With its door open and its handle OFF, a fused switch still has live contacts at the line end. A cover must keep fingers off them, and an electrician must be able to see the ends of the line leads through it.

Datum: the front face of the arc hood; x from the box's middle, r upward from the blades' axis, z towards the door.

- Cover at least r = 30 to 88, from the box's left wall (inner face x = −139.5) to x = 33.
- A moving lever comes as near as x = 37, and an arm sweeps above r = 99.
- Fixings: two 3.5 mm screws in the hood at x = −45 and 0, r = 44; two M4 screws through the left wall at r = 22 and 80, z = 33.
- Blades 2.3 mm thick swing out at x = −67.5, −22.5 and 22.5, through hood slots 7 mm wide that end at r = 52.
- Walls of the switch's base stand round the live parts and end at z = −4, behind the cover; their slots for blades and leads are under 8 mm wide.
- No gap may pass a 12 mm finger. Flame-retardant material.

Seeing the line leads calls for a clear material, and the live parts for a flame-retardant one: polycarbonate of V0 grade, 2 mm thick. It is cut from sheet and bent once, hot, over a form with a 4 mm inside radius. For one simple bend no mould is needed.

The flat part lies on the hood and runs from the left wall to x = 34.5, which leaves 2.5 mm to the moving lever. It covers r = 12 to 89, so the arm above it stays clear.

At the wall it turns towards the door in a flange 41 mm high. The flange takes the two wall screws, so the sheet is held at the wall as well as on the hood.

Three slots, open at the lower edge, let the blades out. They are 7 mm wide and end at r = 52, in line with the hood's. A blade has over 2 mm on each side, and a 12 mm finger cannot enter. Nor can it pass behind the sheet's edges, where the base's walls leave a gap of 4 mm.

The model, in OpenSCAD:

```openscad
// Line shield. Clear sheet, bent hot.

$fn = 96;

SHEET = 1.52;
CLEAR_4 = 4.5;
WIDTH = 282;
HEIGHT = 316;
BOTTOM = 34;
TOP = BOTTOM + HEIGHT;
WALL_X = WIDTH / 2 - SHEET;
SIDE_SCREWS = [[19, BOTTOM + 225], [19, BOTTOM + 283]];
PIVOT_Y = 85;
AXIS_Y = PIVOT_Y;
AXIS_Z = TOP - 113;
PITCH = 45;
PLACES = [for (i = [0:3]) (i - 1.5) * PITCH];
POLES = [for (i = [0:2]) PLACES[i]];
AXIS_HEIGHT = 20;
BASE_Y = AXIS_Y + AXIS_HEIGHT;
HOOD_HEIGHT = 50;
HOOD_WALL = 3;
HOOD_SCREWS = [for (x = [-PITCH, 0]) [x, 44]];
ARC_SLOT = 6;
ARC_ROW = 52;
CHAMBER_END = 89;
CHAMBER_HALF = 13;
SHIELD_T = 2;
SHIELD_ROWS = [12, CHAMBER_END];
SHIELD_Y = BASE_Y - HOOD_HEIGHT - HOOD_WALL;
BEND = 4;  // inside radius
eps = 0.01;

low = SHIELD_ROWS[0];
high = SHIELD_ROWS[1];

function arc(centre, r, from, to, steps = 24) =
    [for (i = [0:steps])
        let (a = from + (to - from) * i / steps)
        centre + r * [cos(a), sin(a)]];

// Bent sheet, seen from its lower edge, with the door upward: the flange and the flat part.
module profile() {
    left = -WALL_X;
    right = POLES[2] + CHAMBER_HALF - 1;
    top = SHIELD_Y - 11;
    centre = [left + SHIELD_T + BEND, SHIELD_T + BEND];
    polygon(concat(
        [[left, top]],
        arc(centre, BEND + SHIELD_T, 180, 270),  // out along one face, back along the other
        [[right, 0], [right, SHIELD_T]],
        arc(centre, BEND, 270, 180),
        [[left + SHIELD_T, top]]
    ));
}

module slot(length, width) {
    hull()
        for (side = [-1, 1])
            translate([0, side * (length - width) / 2])
                circle(d = width);
}

difference() {
    translate([0, high, 0])
        rotate([90, 0, 0])
            linear_extrude(high - low)
                profile();

    translate([0, 0, -eps])
        linear_extrude(SHIELD_T + 2 * eps) {
            for (x = POLES)
                translate([x, low])
                    slot(2 * (ARC_ROW - low), ARC_SLOT + 1);
            for (p = HOOD_SCREWS)
                translate(p)
                    circle(2);
        }

    for (p = SIDE_SCREWS)
        translate([-WALL_X - eps, p[1] - AXIS_Z, SHIELD_Y - p[0]])
            rotate([0, 90, 0])
                cylinder(d = CLEAR_4, h = SHIELD_T + 2 * eps);
}
```
